A vehicle's plastic roof meets its nose and tail panels at a 2.5 mm gap. Rain must not pass, though each end of the roof grows 1.9 mm in the sun. This part backs the foam seal under the gap.
- All panels are 3 mm thick. Their outside is level to 375 mm from the midline, falls 90 mm by 497 mm out, then drops almost upright for 35 mm more. Corners are rounded to 16 mm. Away from the gap, the nose's top falls 3 mm in 68 mm and the tail's 6 mm in 200 mm.
- The seal is 20 mm wide and 3 mm thick, and works when squeezed by 25 to 38%.
- A level frame tube, its top 6 mm below the panels' outside, gives support to 365 mm either side of the midline. It lies on the nose's or tail's side and starts at the gap's edge. From 418 mm out to the eaves, the edge of a 2 mm bulkhead follows the panels under the gap, 6.4 mm below their outside on the slopes and 6.1 mm at the eaves.
- Two a vehicle, 400 a year.

The seal must follow the whole contour, but the frame tube ends before the slopes. So the strip has to bridge from the tube to the bulkhead, whose edge backs it from there to the eaves.

Between the panels' inside and the tube there are 3 mm. A strip 1 mm thick leaves 2 mm for the foam, which squeezes it by 33%, in the middle of its range. Nose and tail fall away from the gap, so the foam's outer edge is squeezed by 46% under the nose and 42% under the tail. That is past the range, and the foam will take a set there; the 3 mm next to the gap stay within it and are left to seal.

On the slopes the strip alone misses the range. Closed-cell EPDM foam presses with about 0.05 N/mm², which is 1 N on each millimetre of strip. Over 150 mm of free slope that would make 2,600 N/mm² in the strip, which yields at about 190. So it gives way until it lies on the bulkhead, 0.4 mm lower, and the foam is squeezed by only 20%. Before the roof goes on, the strip is therefore laid on 0.4 mm aluminium shims, one at each end of the bulkhead's slopes, and glue fills the gap between them and on down to the eaves. Tape holds the strip down until the glue has set. Over the bulkhead the foam then keeps its 2 mm, and its squeeze of 33%. Between tube and bulkhead 63 mm stay free. Foam that is squeezed less presses less: there about 0.04 N/mm² on the 17.5 mm under the panels, or 0.7 N on each millimetre of strip. Held at both ends, the strip then gives about 0.2 mm, which leaves a squeeze of 27%.

The strip is 26 mm wide, so the 20 mm seal has 3 mm to spare at each edge. The tube lies under 12 mm of that width; the rest stands out toward the roof's side, and bends by less than 0.1 mm. It runs from eave to eave in one piece with four bends. Their inner radius is 10 mm, which keeps the strip parallel to the panels' 16 mm corners and the squeeze even round them.

5052-H32 sheet bends well and does not rust when damp. The blank is laser-cut, bent, and glued to the tube and the bulkhead's edge, while the roof slides on the foam above.

The model, in CadQuery:

```python
"""Seam strip. x counts from the vehicle's midline, y from the middle of the gap, and z from the ground; the panels' level outside lies at ROOF_Z."""

import cadquery as cq

WALL = 3
EDGE_R = 16
EAVE_Z = 1350
ROOF_Z = 1475
FLANK = [(478, 582), (507, 800), (507, 1150), (497, 1385), (375, ROOF_Z)]  # half width, height
ROOF_TAPE = (19, 3)
SEAM_STRIP = (26, 1)
Z = cq.Vector(0, 0, 1)


def both_halves(points):
    return [*points, *[(-x, y) for x, y in reversed(points)]]


def inside_of(points, t):
    """The points of a line that runs t to the left of this one."""
    corners = [cq.Vector(p) for p in points]
    inward = [Z.cross((b - a).normalized()) for a, b in zip(corners, corners[1:])]
    return [p + (m + n) * (t / (1 + m.dot(n))) for p, m, n in zip(corners, [inward[0], *inward], [*inward, inward[-1]])]


def under_seam(inset, width, t):
    """A band that follows the roof from eave to eave, so far under its outside."""
    contour = both_halves([(flank_x(EAVE_Z), EAVE_Z), *FLANK[3:]])
    outer, inner = inside_of(contour, inset), inside_of(contour, inset + t)
    band = cq.Workplane("XZ").polyline([*outer, *reversed(inner)]).close().extrude(width / 2, both=True)
    # The inside of each bend first: the sheet is thinner than the outer rounding is deep
    for corners, r in [(inner, EDGE_R - inset - t), (outer, EDGE_R - inset)]:
        for p in corners[1:-1]:
            band = band.edges("|Y").edges(cq.selectors.NearestToPointSelector((p.x, 0, p.y))).fillet(r)
    return band


def flank_x(z):
    (x0, z0), (x1, z1) = next(pair for pair in zip(FLANK, FLANK[1:]) if z <= pair[1][1])
    return x0 + (x1 - x0) * (z - z0) / (z1 - z0)


# On the slopes the bulkhead's edge lies 0.4 under the strip; shims and glue fill that gap before the roof goes on
result = under_seam(WALL + ROOF_TAPE[1] - SEAM_STRIP[1], *SEAM_STRIP)
```
